This deck surrounds a robot's turret and bears an operator's foot, 1,000 N, beside it. Seen from the turret's axis, it rests on four 19 mm props with M6 screws at 170 mm to each side and 120 fore and aft, on 30 mm posts 473 mm to each side, 105 ahead and 90 behind, and on a ledge from 227 to 247 mm behind; the walls round it are 488 mm to each side and 168 ahead, with 28 mm corner radii. A lug sweeps a 110 mm radius through it, two stops of 55 × 40 mm stand 91 mm to each side and 51 behind, their rear ends leaning in by 5 degrees, and an M63 hose gland, which clamps the deck to a 6 mm bracket welded to the post ahead of it, sits 435 mm to the right, as seen from in front of the robot, and 180 behind; 100 a year, washed with solvent.

A foot may land between supports about 280 mm apart, so stiffness sets the thickness. The deck is 4 mm 5052, laser cut flat and powder coated. Steel as stiff would be 2.8 mm thick and twice as heavy.

The outline keeps 1 mm from the walls, and the rear edge lies on the ledge. A 228 mm hole clears the lug's sweep by 4 mm. Two notches of 61 × 46 mm, set at the stops' 5 degrees, run into that hole and leave 3 mm round each stop.

Four 6.6 mm holes take the prop screws, and a 63.5 mm hole the gland. Under the foot the sheet is estimated to sink 1 to 7 mm, depending on the place, at up to 123 MPa against a yield of 193. That is to be tested.

Smooth powder coat is slippery under a shoe once resin or solvent lies on it. So the upper face has 0.2 mm aluminium oxide grit, strewn on a first coat and locked in by a second. Masks keep the grit off a 72 mm circle at the gland and 12 mm circles at the screws, so that flange and heads bear on smooth coat.

CAD program (CadQuery, mm):

```python
"""Deck top. It lies inside the wall, which comes off by itself to bare the slew drive.
The coat on its upper face has grit, but for circles of 72 mm at the gland and 12 mm at the screws.

The origin is level with the deck's upper face, but off the deck, 470 mm behind the turret's axis; -y is ahead, and +x is to the right as seen from in front.
"""

import cadquery as cq

HALF = 490
FRONT = -640
CORNER = 30
SKIN = 1.5
HOOD_Y = -225
DECK_T = 4
GLAND_AT = (435, -290)
CLEAR = {3: 3.4, 4: 4.5, 5: 5.5, 6: 6.6, 8: 9, 10: 11, 12: 12.5}
SLEW_Y = -470
SLEW_STOP_ANGLE = 95
SLEW_LUG_R = 95
SLEW_LUG = (30, 42)
SLEW_BUFFER = (40, 40, 8, 14)
SLEW_STOP = (40, 60)
SLEW_STOP_T = 15
DECK_PROPS = [(x, y) for x in (-170, 170) for y in (-120, 120)]
SIDES = (-1, 1)


def turn(angle):
    return cq.Location((0, 0, 0), (0, 0, 1), angle)


def slew_stop_place(side):
    """The foot of a stop block's face, from the slew's axis; x runs the way that the lug comes."""
    return (
        turn(side * SLEW_STOP_ANGLE - 90)
        * cq.Location((SLEW_LUG_R, 0, 0))
        * turn(side * 90)
        * cq.Location((SLEW_LUG[0] / 2 + SLEW_BUFFER[1], 0, 0))
    )


inset, room = SKIN + 1, 3
notch = (
    cq.Workplane("XY")
    .box(SLEW_BUFFER[1] + SLEW_STOP_T + 2 * room, SLEW_STOP[0] + 2 * room, DECK_T, centered=(True, True, False))
    .edges("|Z")
    .fillet(5)
    .translate(((SLEW_STOP_T - SLEW_BUFFER[1]) / 2, 0, -DECK_T))
) if SLEW_STOP[0] == SLEW_STOP[1] else (
    cq.Workplane("XY")
    .box(SLEW_BUFFER[1] + SLEW_STOP_T + 2 * room, SLEW_STOP[0] + 2 * room, DECK_T, centered=(True, True, False))
    .edges("|Z")
    .fillet(5)
    .translate(((SLEW_STOP_T - SLEW_BUFFER[1]) / 2, 0, -DECK_T))
)
top = (
    cq.Workplane("XY")
    .box(2 * (HALF - inset), HOOD_Y - 1 - FRONT - inset, DECK_T, centered=(True, False, False))
    .translate((0, FRONT + inset, -DECK_T))
    .edges("|Z and <Y")
    .fillet(CORNER - inset)
    .pushPoints([(x, SLEW_Y + y) for x, y in DECK_PROPS])
    .hole(CLEAR[6])
    .pushPoints([(0, SLEW_Y)])
    .hole(2 * SLEW_LUG_R + SLEW_LUG[0] + 8)
)
for s in SIDES:
    top = top.cut(cq.Workplane(obj=notch.val().moved(cq.Location((0, SLEW_Y, 0)) * slew_stop_place(s))))  # round a slew stop and its buffer, under the turret
top = top.pushPoints([GLAND_AT]).hole(63.5)

result = top
```
